We need the platform for a small classroom robot car. Two identical ones are stacked 30 mm apart, 40,000 a year. From the centre, x forward:
- M3 standoffs at (±98.5, ±50.5) and (0, ±56.5).
- On the lower one, bracket stems 11.5 x 3 mm (sheet ±0.3) pass through at (±37, ±27.7) and (±37, ±49.7); their heads are 15.5 mm wide.
- Tyres fill x 25 to 90, y 53 to 79, on all four corners.
- Encoder discs, 26 mm across and 2 mm thick, rise 0.8 mm into the lower one at (±57.5, ±21.6). Pickups of 13.5 x 6 mm, long side across the car, enter from above, centred at y ±22.
- Motor plugs of 6.5 x 2.7 mm pass both at (±4, ±48).

The upper one carries 10 N. Pupils must see through it, and the car hits walls. Boards and sensors are fixed in the middle and at both ends, and their pattern changes yearly without new tooling. Stay within 280 x 175 mm.

A see-through plate whose holes change every year points to clear acrylic, laser-cut: a new pattern is a new file. One outline with all the holes serves both levels, so there is one part to stock.

The waist is 99 mm wide, 3.5 mm clear of the tyres. Tabs 35 mm long reach out between the wheels for the middle standoffs. The ends widen to 150 mm in front of the tyres and take the first knock.

At 3 mm thick, 10 N at mid-span between the middle standoffs gives 5 x 56.5 = 283 N mm on a strip of 31 mm, or 6 MPa.

Bracket slots are 11.65 x 3.6 mm: close along the stem, wide across it for the sheet's tolerance. The outer ones break through the edge and become notches. Cross-shaped windows clear the discs and admit the pickups. Lead slots of 15 x 4 mm pass the plugs. Slots and 3 to 4 mm holes at both ends and along the middle take sensors and boards.

CAD program (FreeCAD, mm):

```python
"""Deck."""

import math

import FreeCAD as App
import Part
from FreeCAD import Vector

AXLE_X = 57.5
DRIVE_Y = 38.7                  # middle plane of the gear cases
DECK_T = 3
DECK_L, DECK_W, WAIST_W = 254, 150, 99
BUMPER_X = 93
BUMPER_ARCS = ((145, 15), (75, 18))             # radius and angle, from the centre line outward
TAB_L = 35
CORNER_R = 1.5
SCREW_HOLE_D, SPARE_HOLE_D, SENSOR_HOLE_D = 3.4, 4, 3
CORNER_POST, TAB_POST_Y = (98.5, 50.5), 56.5
PORT_X, PORT_D = 97, 20
SLOT_W = 3.5
CROSS_SLOT_X, CROSS_SLOT_L = 115, 66
SLANT_SLOT_AT, SLANT_SLOT_L, SLANT_SLOT_ANGLE = (106.5, 50.5), 32, 116
SENSOR_HOLES = ((123, 7), (115, 47), (108.5, 59.5))
TIE_SLOT, TIE_SLOT_X, TIE_SLOT_Y, TIE_SLOT_PITCH, TIE_SLOTS = (8, 4), 92, 29, 8, 4
MID_SLOT_AT = (18, 16)
PICKUP_Y, PICKUP_ARMS = 22, ((19.5, 7), (6.5, 14))      # window for a slotted optical pickup
LEAD_SLOT, LEAD_SLOT_Y = (15, 4), 48
TAB_HOLE_AT = (7, 70)
PICKUP_HOLE_PITCH = 7.5
CENTRE_HOLES_X = (-76, -20.5, 3.5, 33)
EDGE_HOLES_X, EDGE_HOLE_Y = (-83.5, -13, 54, 83.5), 43.5
BRACKET_T = 3
BRACKET_W = 11.5
BRACKET_PLAY = (0.15, 0.6)                              # in the deck's slots: along, cut edge on cut edge; across, cast sheet is 3 +- 0.3
CASE_HALF = 9.5
MOUNT_X = -20.5
BRACKET_X = AXLE_X + MOUNT_X


def both_sides(*points):
    return [(x, side * y) for x, y in points for side in (1, -1)]


def four_corners(*points):
    return [(end * x, y) for x, y in both_sides(*points) for end in (1, -1)]


def polar(radius, angle):
    a = math.radians(angle)
    return Vector(radius * math.cos(a), radius * math.sin(a), 0)


def holes(diameter, points):
    return [Part.makeCylinder(diameter / 2, DECK_T + 2, Vector(x, y, -1)) for x, y in points]


def windows(length, width, points):
    return [Part.makeBox(length, width, DECK_T + 2, Vector(x - length / 2, y - width / 2, -1))
            for x, y in points]


def slot(length, width, at, angle):
    r = width / 2
    c = length / 2 - r
    wire = Part.Wire([
        Part.LineSegment(Vector(-c, -r, 0), Vector(c, -r, 0)).toShape(),
        Part.Arc(Vector(c, -r, 0), Vector(c + r, 0, 0), Vector(c, r, 0)).toShape(),
        Part.LineSegment(Vector(c, r, 0), Vector(-c, r, 0)).toShape(),
        Part.Arc(Vector(-c, r, 0), Vector(-c - r, 0, 0), Vector(-c, -r, 0)).toShape(),
    ])
    solid = Part.Face(wire).extrude(Vector(0, 0, DECK_T + 2))
    solid.Placement = App.Placement(Vector(at[0], at[1], -1), App.Rotation(Vector(0, 0, 1), angle))
    return solid


POSTS = four_corners(CORNER_POST) + both_sides((0, TAB_POST_Y))

# bumper: each arc starts tangent to the one before
(front_r, front_angle), (side_r, side_angle) = BUMPER_ARCS
front_centre = Vector(DECK_L / 2 - front_r, 0, 0)
front_end = front_centre + polar(front_r, front_angle)
side_centre = front_end - polar(side_r, front_angle)
end_angle = front_angle + side_angle
side_end = side_centre + polar(side_r, end_angle)
tip = Vector(BUMPER_X, DECK_W / 2 + CORNER_R / 2, 0)
chord = tip - side_end
tip_r = -chord.Length ** 2 / (2 * chord.dot(polar(1, end_angle)))
tip_centre = side_end - polar(tip_r, end_angle)
tip_middle = tip_centre + ((side_end + tip) * 0.5 - tip_centre).normalize() * tip_r

quarter = [
    Part.Arc(front_end, side_centre + polar(side_r, front_angle + side_angle / 2), side_end).toShape(),
    Part.Arc(side_end, tip_middle, tip).toShape(),
]
quarter += Part.makePolygon([
    tip,
    Vector(BUMPER_X, WAIST_W / 2, 0),
    Vector(TAB_L / 2, WAIST_W / 2, 0),
    Vector(TAB_L / 2, DECK_W / 2, 0),
]).Edges
front = Part.Arc(front_centre + polar(front_r, -front_angle), Vector(DECK_L / 2, 0, 0), front_end).toShape()
tab_end = Part.LineSegment(Vector(TAB_L / 2, DECK_W / 2, 0), Vector(-TAB_L / 2, DECK_W / 2, 0)).toShape()

origin = Vector(0, 0, 0)
half = quarter + [e.mirror(origin, Vector(0, 1, 0)) for e in quarter] + [front]
outline = half + [e.mirror(origin, Vector(1, 0, 0)) for e in half]
outline += [tab_end, tab_end.mirror(origin, Vector(0, 1, 0))]
plan = Part.Face(Part.Wire(Part.sortEdges(outline)[0]))
deck = plan.extrude(Vector(0, 0, DECK_T))

corners = [e for e in deck.Edges
           if e.BoundBox.ZLength > DECK_T / 2 and abs(e.CenterOfMass.x) < BUMPER_X + 0.1]
deck = deck.makeFillet(CORNER_R, corners)

# each quarter's slots and sensor holes
cuts = [slot(SLANT_SLOT_L, SLOT_W, (x, y), SLANT_SLOT_ANGLE if x * y > 0 else -SLANT_SLOT_ANGLE)
        for x, y in four_corners(SLANT_SLOT_AT)]
cuts += holes(SENSOR_HOLE_D, four_corners(*SENSOR_HOLES))
cuts += windows(*TIE_SLOT, four_corners(*[(TIE_SLOT_X, TIE_SLOT_Y + (i - (TIE_SLOTS - 1) / 2) * TIE_SLOT_PITCH)
                                          for i in range(TIE_SLOTS)]))
for arm in PICKUP_ARMS:
    cuts += windows(*arm, four_corners((AXLE_X, PICKUP_Y)))
# slot for the inner bracket, notch for the outer one
cuts += windows(BRACKET_W + BRACKET_PLAY[0], BRACKET_T + BRACKET_PLAY[1],
                four_corners(*[(BRACKET_X, DRIVE_Y + side * (CASE_HALF + BRACKET_T / 2)) for side in (1, -1)]))

cuts += [slot(CROSS_SLOT_L, SLOT_W, (end * CROSS_SLOT_X, 0), 90) for end in (1, -1)]
cuts += holes(PORT_D, [(end * PORT_X, 0) for end in (1, -1)])
cuts += windows(*LEAD_SLOT, both_sides((0, LEAD_SLOT_Y)))
cuts += windows(*TIE_SLOT, both_sides(MID_SLOT_AT))
cuts += holes(SCREW_HOLE_D, POSTS)
# holes for the buyer's boards, battery holder and pickups
cuts += holes(SPARE_HOLE_D, [(end * AXLE_X, i * PICKUP_HOLE_PITCH) for end in (1, -1) for i in (-1, 0, 1)])
cuts += holes(SPARE_HOLE_D, four_corners(TAB_HOLE_AT) + [(x, 0) for x in CENTRE_HOLES_X]
              + both_sides(*[(x, EDGE_HOLE_Y) for x in EDGE_HOLES_X]))

result = deck.cut(cuts)
Part.show(result)
```
